Two upright ribs carry the drive unit of a driverless forklift between its rear skirt and its bulkhead. Y runs forward from the skirt's outside, z up from the floor.

- Skirt's inner face at y = 15, its top edge at z = 415; bulkhead's rear face at y = 470, and higher than the rib. The rib joins both permanently.
- Drive plate rests at z = 470, held by four M12 screws at y = 70, 130, 330 and 390, each reaching 20 mm below that face.
- Underside of the body: z = 50.
- A steering pinion reaches to 228 mm from the truck's centre plane; the screws stand at 247.5 mm.
- A 34 mm suction hose crosses the right rib at y 415, z 392, in a grommet for a 70 mm hole. A 12 mm pipe crosses the left at y 145, z 165, in one for 40 mm.
- Up to 18 kN vertically per rib.
- 240 a year; left and right should be interchangeable.

The rib is a plain rectangle, 455 × 420 mm, laser cut from 25 mm S355. It fills the space between skirt and bulkhead, so both ends can be welded: the front one over its full height, the rear one up to the skirt's top edge, 55 mm below the rib's.

The screws settle the thickness. They go into the plate's upper edge, and 25 mm leaves 6.5 mm of steel on each side of an M12 thread. The threads are 26 mm deep, more than the screws' 20 mm. With the screws at 247.5 mm, the inner face comes to 235 mm and clears the pinion by 7 mm.

Both passages are cut in every rib, so one part serves left and right. The larger hole stays 20 mm from the bulkhead edge and passes below the nearest screw hole. Vertical load is no difficulty: midway between the welded ends, 18 kN bends the 420 × 25 mm section with about 3 MPa. The tapped holes are drilled after cutting.

The model, in CadQuery:

```python
"""Drive rib. x = 0 is the right rib's inner face, 235 mm from the truck's centre plane; y and z are the truck's."""

import cadquery as cq

WALL = 15
BELLY = 50
BULK_Y = 470
RIB_X, RIB_T, RIB_TOP = 235, 25, 470
STEER_Y = 230
PLATE_BOLTS = [(x, y) for x in (RIB_X + RIB_T / 2, -RIB_X - RIB_T / 2) for y in (-160, -100, 100, 160)]
SUCTION_WAY = (415, 392)
RIB_WAY = (145, 165)
WAY_D = 40
TRUNK_D = 70
PITCH = {3: 0.5, 4: 0.7, 5: 0.8, 6: 1, 8: 1.25, 10: 1.5, 12: 1.75, 14: 2, 16: 2, 20: 2.5, 24: 3}


def tapped(depth, d):
    """A blind thread down from z = 0: the core is drilled two pitches deeper, with the drill's point."""
    pitch = PITCH[d]
    core = round(d - pitch + 0.001, 1)
    floor = depth + 2 * pitch
    return (
        cq.Workplane("XZ")
        .polyline([
            (0, 0),
            (d / 2, 0),
            (d / 2, -depth),
            (core / 2, -depth),
            (core / 2, -floor),
            (0, -floor - 0.3 * core),
        ])
        .close()
        .revolve(360, (0, 0), (0, 1))
    )


rib = (
    cq.Workplane("XY", origin=(0, WALL, BELLY))
    .box(RIB_T, BULK_Y - WALL, RIB_TOP - BELLY, centered=False)
)

ways = (
    cq.Workplane("YZ")
    .moveTo(*SUCTION_WAY).circle(TRUNK_D / 2)
    .moveTo(*RIB_WAY).circle(WAY_D / 2)
    .extrude(RIB_T)
)
rib = rib.cut(ways)

thread = tapped(26, 12)
for _, y in PLATE_BOLTS[:4]:
    rib = rib.cut(thread.translate((RIB_T / 2, STEER_Y + y, RIB_TOP)))

result = rib
```
